Users of a powered walker lift its battery out and carry it indoors to charge. Design the case, without its cap. Datum: the centre of the well's floor, z up.

- Well: 45.2 mm square at the floor, 47 mm at z = 74. Corner radius 4 mm, except the one at -x, -y, which has 10 mm. The battery must go in one way only.
- Cell pack: 38 × 38 × 68 mm, corners of 9 mm radius, 195 g. Leads up to 2.8 mm thick run from its top to the connector.
- Connector: body 8 × 22 mm, flush with the case's underside and 7.6 mm high. Its ears have their undersides at z = 5.2 and take 2.2 mm screws at (0, ±15.5), with heads up to z = 8.4.
- Cap: seats at z = 80, with a spigot 42.4 mm square and 1.5 mm deep. The joint is permanent.
- Lithium cells: the case must not feed a fire. It will be dropped at times.
- 2,000 a year.

PC-ABS of grade V0 resists fire and knocks, and it welds to a cap of the same plastic. The case is a moulded cup with 2 mm walls.

Its outside tapers by 0.7°, from 46.6 mm at the top to 44.6 mm at the foot. That is the well's own taper, so 0.28 mm of play a side remains at every height; the battery drops in easily and still finds its contacts. One corner has a 10 mm radius. Turned the wrong way, a 4 mm corner stands about 2 mm proud of the well's blunt one and stops it.

The floor has a window for the connector and two bosses under its ears. Two ribs carry the pack at z = 10, which clears the screw heads by 1.6 mm. The ribs are only 16 mm long, so the leads pass their ends. Higher up, the leads run down the three sharper corners, where the pack's own rounding leaves room. The blunt corner must stay free of the thick leads: at the pack's foot it leaves only 2.6 mm, too little for 2.8 mm.

The part in CadQuery (millimetres):

```python
"""Battery case."""

import cadquery as cq

DRAFT = 1
BATTERY_W = 44
BATTERY_H = 82
CONTACT_SCREWS = [(0, -15.5), (0, 15.5)]
SOCKET_EARS = (5.2, 6.6)
KEY_CORNER = 10
PACK_FOOT = 10

CONTACT = (8, 22)  # window of the battery's blade connector

top = BATTERY_H - 2


def square(width, corner=4):
    """The battery's plan, seen from below at the top; one blunt corner lets it into the well one way only."""
    half = width / 2
    key = corner + KEY_CORNER - 4
    return (
        cq.Workplane(cq.Plane(origin=(0, 0, top), xDir=(1, 0, 0), normal=(0, 0, -1)))
        .moveTo(-half, half - key)
        .lineTo(-half, -half + corner)
        .tangentArcPoint((-half + corner, -half), relative=False)
        .lineTo(half - corner, -half)
        .tangentArcPoint((half, -half + corner), relative=False)
        .lineTo(half, half - corner)
        .tangentArcPoint((half - corner, half), relative=False)
        .lineTo(-half + key, half)
        .tangentArcPoint((-half, half - key), relative=False)
        .close()
    )


well = square(BATTERY_W - 1.4, corner=2.5).extrude(top - 2, taper=0.7).faces("<Z").edges().fillet(1)
window = cq.Workplane("XY").rect(CONTACT[0] + 0.2, CONTACT[1] + 0.2).extrude(2)
bosses = (
    cq.Workplane("XY", origin=(0, 0, 1.9))
    .pushPoints(CONTACT_SCREWS)
    .circle(5.2 / 2)
    .extrude(SOCKET_EARS[0] - 1.9, taper=DRAFT)
)
bores = cq.Workplane("XY").pushPoints(CONTACT_SCREWS).circle(1.8 / 2).extrude(SOCKET_EARS[0])
# the pack stands on them, and its leads pass their ends
feet = (
    cq.Workplane("XY", origin=(0, 0, 1.9))
    .pushPoints([(-14, 0), (14, 0)])
    .rect(1.6, 16)
    .extrude(PACK_FOOT - 1.9, taper=DRAFT)
)

case = (
    square(BATTERY_W + 2.6)
    .extrude(top, taper=0.7)
    .faces("<Z")
    .edges()
    .fillet(2)
    .cut(well)
    .cut(window)
    .union(bosses)
    .cut(bores)
    .union(feet)
)

result = case
```
